This is the rotating shell of a wheel with its motor inside, 400 a year. Positions s run along the axle from the tyre's middle, outward positive.
- Tyre: 116 mm bore, 40 mm wide, with an inward lip of 91 mm bore from s = 17.5 to 20.
- Magnet ring: 100 mm outside, s = −13 to 11, passing 8 N m at peak.
- Outer bearing 6003 (35 × 10 mm): s = 4.5 to 14.5. The fixed 17 mm axle ends at 14.5.
- Standing windings: 82 mm across outside, 59 mm inside, reaching s = 13. Their iron core has a 50 mm bore and reaches s = 10.
- Inner cover: seats at s = −20 with a 99.92 mm spigot, and has six M3 screws on a 108 mm circle. It carries the second bearing at s = −26.6 and the 4 N m brake.

The wheel carries 170 N on damp indoor floors. Bearings must be replaceable.

Everything here is round and concentric, so I turn the hub from 6061 bar and anodise it against damp. At 400 a year a casting would still need all the same seats machined.

The rim is 116 mm outside and 100 mm inside. Its 8 mm wall holds the M3 threads on the 108 mm circle, 9 mm deep. The magnets are bonded against a shoulder at s = 11. At 8 N m the bond sees 160 N over 7,500 mm², about 0.02 MPa.

The bearing sits in a 44 mm boss that stands inside the windings. Round it the room is turned out to 92 mm and s = 14.5, which clears them by 1.5 mm. A recess 1.5 mm deep behind the bearing gives a puller room to draw it.

Because its outer ring turns under the load, the seat is a light press fit, 34.988 mm. It is bored in the same set-up as the cover's seat, so that the wheel runs true.

CAD program (CadQuery, mm):

```python
"""Hub."""

import math
import cadquery as cq

PITCH = {3: 0.5, 4: 0.7, 5: 0.8, 6: 1, 12: 1.75}
LEAD_IN = 0.5
WHEEL_W = 40
HUB_D = 116
HUB_FACE_D = 91
TYRE_LIP = 2.5
HUB_IN, HUB_OUT, HUB_FLOOR, HUB_ROOM, HUB_BOSS = -20, 19, 14.5, 92, 44
MAGNET_D = 100
MAGNET_S = (-13, 11)
BEARING_D = 35
BEARING_W = 10
SEAT_D = BEARING_D - 0.012  # M7: the outer rings turn under the load
OUTER_BEARING_S = HUB_FLOOR - BEARING_W
COVER_PCD = 108
COVER_SCREWS = 6
COVER_THREAD = 9


def tan(angle):
    return math.tan(math.radians(angle))


def turned(profile):
    """A solid of revolution about z from corners (radius, z)."""
    return cq.Workplane("XZ").polyline(profile).close().revolve(360, (0, 0, 0), (0, 1, 0))


def ring(outer, inner, low, high):
    return cq.Workplane("XY", origin=(0, 0, low)).circle(outer / 2).circle(inner / 2).extrude(high - low)


HUB_OUTSIDE = [(HUB_D / 2 - LEAD_IN, HUB_IN), (HUB_D / 2, HUB_IN + LEAD_IN), (HUB_D / 2, WHEEL_W / 2 - TYRE_LIP - 1), (HUB_D / 2 - 1, WHEEL_W / 2 - TYRE_LIP),
               (HUB_FACE_D / 2 - 0.5, WHEEL_W / 2 - TYRE_LIP), (HUB_FACE_D / 2 - 2, HUB_OUT)]
HUB_INSIDE = [(MAGNET_D / 2 + LEAD_IN, HUB_IN), (MAGNET_D / 2, HUB_IN + LEAD_IN), (MAGNET_D / 2, OUTER_BEARING_S), (SEAT_D / 2 + LEAD_IN, OUTER_BEARING_S),
              (SEAT_D / 2, OUTER_BEARING_S + LEAD_IN), (SEAT_D / 2, HUB_FLOOR), (BEARING_D / 2 - 2.5, HUB_FLOOR), (BEARING_D / 2 - 2.5, HUB_FLOOR + 1.5)]


def tapped_hole(d, depth):
    """A blind tapped hole from z = 0 upward, with its drilled end."""
    r, bottom = (d - PITCH[d]) / 2, depth + 3 * PITCH[d]
    return turned([(0, 0), (d / 2, 0), (d / 2, depth), (r, depth), (r, bottom), (0, bottom + r / tan(59))])


cover_hole = tapped_hole(3, COVER_THREAD).val()
cover_holes = (
    cq.Workplane("XY", origin=(0, 0, HUB_IN))
    .polarArray(COVER_PCD / 2, 0, 360, COVER_SCREWS)
    .eachpoint(lambda loc: cover_hole.moved(loc), True)
)

hub = (
    turned([*HUB_OUTSIDE, (0, HUB_OUT), (0, HUB_INSIDE[-1][1]), *HUB_INSIDE[::-1]])
    .cut(ring(MAGNET_D, HUB_BOSS, OUTER_BEARING_S, MAGNET_S[1]))
    .cut(ring(HUB_ROOM, HUB_BOSS, MAGNET_S[1], HUB_FLOOR))
    .cut(cover_holes)
)

result = hub
```
